In the body of a six-rotor drone this part ties six arm clamps together from above; each arm lifts with up to 130 N at 860 mm from the centre. From the centre, with arms every 60 degrees from +x, each clamp is 62 mm long, sits at 123 mm and has M4 screws at 99 and 147 mm, 23 mm to either side, and M3 screws at 123 (middle), 111 (23 left) and 135 (23 right); cover brackets need M3 screws at 142 mm, 9 to either side, at 30, 90, 150, 210 and 330 degrees. A twelve-sided hatch, 87.5 mm from centre to side between the arms and 91.5 along them, lies flush in the middle, M4 button screws below at (±89.5, ±58), (±100.7, ±72.1), (±120.1, ±33.8) and (±131.3, ±47.9) must stay removable, and the cover leaves 152 mm between the arms; 1,200 a year.

An arm's lift makes 130 N x 737 mm = 96 N m at its clamp. Over the 48 mm between the screw rows that is 2 kN, or 1 kN for each M4 screw. A flat sheet takes this well, as the clamps give it depth.

I rout it from 3 mm phenolic laminate, which is light, doesn't corrode and doesn't conduct beside the wiring. A new hole pattern costs only a new program.

The outline has twelve sides, 149 mm from the centre between the arms and 155 along them. That covers the clamps, which end at 154, and stays 3 mm inside the cover. The window leaves 0.5 mm round the hatch and ends where the clamps begin, so they rest on the ring over their full length. Corners have a radius of 6 mm.

Screw holes are 4.5 and 3.4 mm. The sixteen holes over the lower screws are 9 mm, so that the 7.6 mm heads pass as well as the driver.

CAD program (build123d, mm):

```python
"""Upper plate."""

import math
from build123d import *

ARMS = range(6)  # arm 1 points to +x, the others follow anticlockwise
ARM_Z = 585  # arm axes over the floor
PLATE_T, PLATE_GAP = 3, 50
PLATE_FLAT, PLATE_REACH, PLATE_CORNER = 149, 155, 6  # between the arms, along the arms
HATCH_FLAT = 88
HATCH_REACH = 92
PLATE_OUT = PLATE_GAP / 2 + PLATE_T
SADDLE_R = 123
SADDLE_X, SADDLE_Y, SADDLE_FIX = 24, 23, 12  # four screws draw plates and saddles together, and two hold each saddle to its plate
ACCESS_D = 9  # lets a driver through the upper plate to the legs' screws
CLEAR = {3: 3.4, 4: 4.5, 5: 5.5}
BRACKET_SCREW_R = 142
LEG_D = 20
LEG_TOP, LEG_CORNER = Vector(-116, -60, ARM_Z - PLATE_OUT), Vector(-314, -310, LEG_D / 2)
LEG_WAY = (LEG_CORNER - LEG_TOP).normalized()
FLANGE_SCREWS = [(x, y) for x in (-18, 0) for y in (-19.5, 19.5)]


def sin(a):
    return math.sin(math.radians(a))


def cos(a):
    return math.cos(math.radians(a))


def polar(r, angle, side=0):
    """A point r out along a heading, and side to the left of it."""
    return r * cos(angle) - side * sin(angle), r * sin(angle) + side * cos(angle)


def spot(place, *point):
    return (place * Pos(*point)).position


def frame_outline(flat, reach, corner):
    """Twelve sides: six between the arms and six across them."""
    with BuildSketch() as outline:
        RegularPolygon(flat, 6, major_radius=False)
        RegularPolygon(reach, 6, major_radius=False, rotation=30, mode=Mode.INTERSECT)
        fillet(outline.vertices(), corner)
    return outline.sketch


FACES = (30, 90, 150, 210, 330)  # the canopy's sides that carry a bracket
LEG_FEET = [Pos(sx * LEG_TOP.X, sy * LEG_TOP.Y, LEG_TOP.Z) * Rot(0, 0, math.degrees(math.atan2(sy * LEG_WAY.Y, sx * LEG_WAY.X))) for sx, sy in ((1, 1), (1, -1), (-1, -1), (-1, 1))]
LEG_SCREWS = [tuple(spot(foot, x, y))[:2] for foot in LEG_FEET for x, y in FLANGE_SCREWS]
SADDLE_SCREWS = [polar(SADDLE_R + a * SADDLE_X, 60 * i, b * SADDLE_Y) for i in ARMS for a in (-1, 1) for b in (-1, 1)]
SADDLE_FIXES = {s: [polar(SADDLE_R + a * SADDLE_FIX, 60 * i, a * s * SADDLE_Y) for i in ARMS for a in (-1, 1)] for s in (-1, 1)}
KEEPERS = SHELL_SCREWS = [polar(SADDLE_R, 60 * i) for i in ARMS]
BRACKET_SCREWS = [polar(BRACKET_SCREW_R, a, s * 9) for a in FACES for s in (-1, 1)]
UPPER_PLATE_HOLES = {CLEAR[4]: SADDLE_SCREWS, CLEAR[3]: BRACKET_SCREWS + KEEPERS + SADDLE_FIXES[-1], ACCESS_D: LEG_SCREWS}
outline = frame_outline(PLATE_FLAT, PLATE_REACH, PLATE_CORNER)
holes = UPPER_PLATE_HOLES
window = frame_outline(HATCH_FLAT, HATCH_REACH, PLATE_CORNER)

with BuildPart() as sheet:
    with BuildSketch():
        add(outline)
        if window:
            add(window, mode=Mode.SUBTRACT)
        for d, places in holes.items():
            with Locations(*places):
                Circle(d / 2, mode=Mode.SUBTRACT)
    extrude(amount=PLATE_T)

result = sheet.part
```
